Wanted: the long leg that carries a front wheel of the rover. Measure along it from the rocker's axis; it slopes 15.5° down toward the front.

At the inner end it fits over a tongue, 45.6 high × 20.6 mm thick, which ends at 98 mm and has 6.4 mm cross holes at 62 and 88. Stop dowels need the first 35.5 mm free. At 670 mm a pivot boss of 19.9 mm diameter passes crosswise through the leg and is welded in. Shock lugs are welded on at both sides, between 485 and 547 mm.

The wheel touches the ground 575 mm ahead of the axis, 420 mm below it and 110 mm outboard of the leg's middle, and there takes 215 N upward and 150 N sideways. A 6 mm cable should run protected, from below near 150 mm to the top near 470. Stones may strike it. Four a year.

Bending comes from two directions and a cable wants to run inside, so a closed rectangular tube suits: 50 × 25 × 2 mm, 6063-T6. Its inside of 46 × 21 mm slides over the tongue with 0.4 mm of play.

The tube is sawn to run from 36 mm, just clear of the dowels, to 688, which leaves 8 mm of metal beyond the boss's hole. That hole is 20 mm, and the two bolt holes are 6.4. All are drilled in a jig.

The cable passes through two 12 mm holes with room for grommets, in the underside at 150 mm and in the top at 470. Clear of the tongue, the first is the weakest section: 34 MPa from the upward load, 33 from the side and 3 because the wheel stands outboard, 70 of 170 MPa. That leaves room for the twist, which at 61 N m adds 14 MPa of shear. The welds lie far out, where the bending has mostly gone.

CAD program (CadQuery, mm):

```python
"""Front leg. x runs along it from the rocker's axis, and y points to its top."""

import cadquery as cq

CLEAR = {3: 3.4, 4: 4.5, 5: 5.5, 6: 6.4, 8: 8.4}
LEG_H = 50
LEG_W = 25
LEG_WALL = 2
LEG_START = 36
LEG_BOSS_D = 20
FRONT_LEG = 670
FRONT_TAIL = 18
FRONT_LEG_BOLTS = (62, 88)
GROMMET_HOLE = 12
LEG_CABLE_HOLES = [(150, -1), (470, 1)]  # along the front leg, and in its underside or top

length = FRONT_LEG
tail = FRONT_TAIL
bolts = FRONT_LEG_BOLTS

tube = (
    cq.Workplane("YZ")
    .workplane(offset=LEG_START)
    .rect(LEG_H, LEG_W)
    .rect(LEG_H - 2 * LEG_WALL, LEG_W - 2 * LEG_WALL)
    .extrude(length + tail - LEG_START)
)
tube = (
    tube.faces(">Z")
    .workplane(origin=(0, 0, 0))
    .pushPoints([(length, 0)])
    .hole(LEG_BOSS_D)
)
tube = (
    tube.faces(">Z")
    .workplane(origin=(0, 0, 0))
    .pushPoints([(x, 0) for x in bolts])
    .hole(CLEAR[6])
)
for x, way in LEG_CABLE_HOLES:
    tube = tube.cut(
        cq.Workplane("XZ", origin=(x, way * LEG_H / 2, 0))
        .circle(GROMMET_HOLE / 2)
        .extrude(way * LEG_WALL)
    )

result = tube
```
